A toy's lithium cell must never be handled bare. This tray, closed by a cemented 1 mm lid at z 14.6, carries it into the craft from the tail and is pulled out by finger and thumb.

Craft datum: x from the centreline, y aft, z up.
- Bay: x ±10.5, floor z 4.7, front wall y −15.7, tail face y 36.15. Behind y 15 it widens to x ±11.6; close that opening.
- Cell: 18 wide, 8 high, y −13.5 to 30.5, taped down.
- Its socket looks forward: nose 3.8 wide, z 11.6 to 14.6.
- Catch: a springy floor barb, 7 wide, from y 32.05 to 34.9, 0.85 high, sloped both ways. It must hold the tray home and release at about 8 N.

Dry indoor use, 200,000 a year, plus spares.

The cell needs a closed box, so this is a tub 20.8 mm wide with 1.05 mm walls, in ABS because the lid is joined with solvent cement. It tapers 0.6° toward its floor and draws from a two-plate mould.

The barb enters a window in the floor, 7.8 mm wide. The window's front edge, at y 32.2, bears on the barb's sloped face, so a pull cams the barb down and no release button is needed. But the window also opens toward the cell. A cross wall 1.25 mm thick stands in front of it and keeps the barb, or a probing nail, off the cell.

At the tail a wider cap, 22.9 mm, shuts the bay. The pull tab is 12 mm wide and stands 6 mm out, with a 0.8 mm bead on both faces for grip at 8 N. A slot 4.0 mm wide in the front wall, open at the top, lets the socket's nose drop in with the cell. The nose is 3.8 mm wide, so it has 0.1 mm of play on each side. A 3.8 mm slot would leave none, and a nose slightly over size would jam.

The part in CadQuery (millimetres):

```python
"""Battery tray."""

import cadquery as cq

PLAY = 0.1
FLOOR_Z = 4.7
TAIL_Y = 36
FLANK_X = 12.85
BULKHEAD_Y = -15.7
LATCH_W = 9
BARB_Y = 32.9
BARB_L = 2
BARB_H = 0.75
BARB_PRELOAD = 0.06
CASE_X, CASE_FROM, CASE_TOP, CASE_WALL = 10.4, BULKHEAD_Y + PLAY, 14.6, 1.05
SOCKET = (5.6, 2.6, 3)
CONTACT_Z = 13.1
CONTACT_NOSE = 3.8
TAB_W, TAB_L, TAB_T, TAB_BEAD = 12, 6, 1.4, (1.4, 0.8)


def rect(x0, x1, y0, y1):
    return cq.Sketch().push([((x0 + x1) / 2, (y0 + y1) / 2)]).rect(x1 - x0, y1 - y0).reset()


def prism(sketch, z0, z1, draft=0):
    """A sketch drawn at height z0 and run to z1; it narrows on its way by the draft."""
    return cq.Workplane("XY", origin=(0, 0, z0)).placeSketch(sketch).extrude(z1 - z0, taper=draft)


def rounded(w, h, r, at=(0, 0)):
    return cq.Sketch().push([at]).rect(w, h).reset().vertices().fillet(r)


def case_room():
    return prism(rect(CASE_WALL - CASE_X, CASE_X - CASE_WALL, CASE_FROM + CASE_WALL, TAIL_Y - 1.1), CASE_TOP, FLOOR_Z + PLAY + CASE_WALL, 0.6)


low, window, (bead, bead_h) = FLOOR_Z + PLAY, BARB_Y - BARB_H + BARB_PRELOAD, TAB_BEAD

tray = prism(rect(-CASE_X, CASE_X, CASE_FROM, TAIL_Y - 0.5).vertices("<Y").fillet(1.4), CASE_TOP, low, 0.6)
tray = tray.union(prism(rect(1.4 - FLANK_X, FLANK_X - 1.4, TAIL_Y - 1.2, TAIL_Y + 0.1), CASE_TOP, low, 0.6))  # the cap that shuts the bay
tray = tray.union(prism(rect(-TAB_W / 2, TAB_W / 2, TAIL_Y - 0.5, TAIL_Y + TAB_L).vertices(">Y").fillet(1.5), CASE_TOP, CASE_TOP - TAB_T))
for z, way in ((CASE_TOP, 1), (CASE_TOP - TAB_T, -1)):  # a bead on each face of the tab, for finger and thumb
    tray = tray.union(prism(rounded(TAB_W - 3, bead, 0.5, (0, TAIL_Y + TAB_L - bead / 2 - 0.2)), z, z + way * bead_h, 10))
tray = tray.cut(case_room())
tray = tray.union(prism(rect(0.5 - CASE_X, CASE_X - 0.5, window - 1.25, window), low + 0.5, CASE_TOP - 3, 0.6))  # keeps the catch and a probing nail off the cell
tray = tray.cut(prism(rect(-CONTACT_NOSE / 2 - PLAY, CONTACT_NOSE / 2 + PLAY, CASE_FROM - 1, CASE_FROM + CASE_WALL + 0.1), CASE_TOP, CONTACT_Z - SOCKET[2] / 2))  # the socket's nose drops in here, with play on each side
tray = tray.cut(prism(rect(0.6 - LATCH_W / 2, LATCH_W / 2 - 0.6, window, BARB_Y + BARB_L + PLAY), low, low + CASE_WALL))

result = tray
```
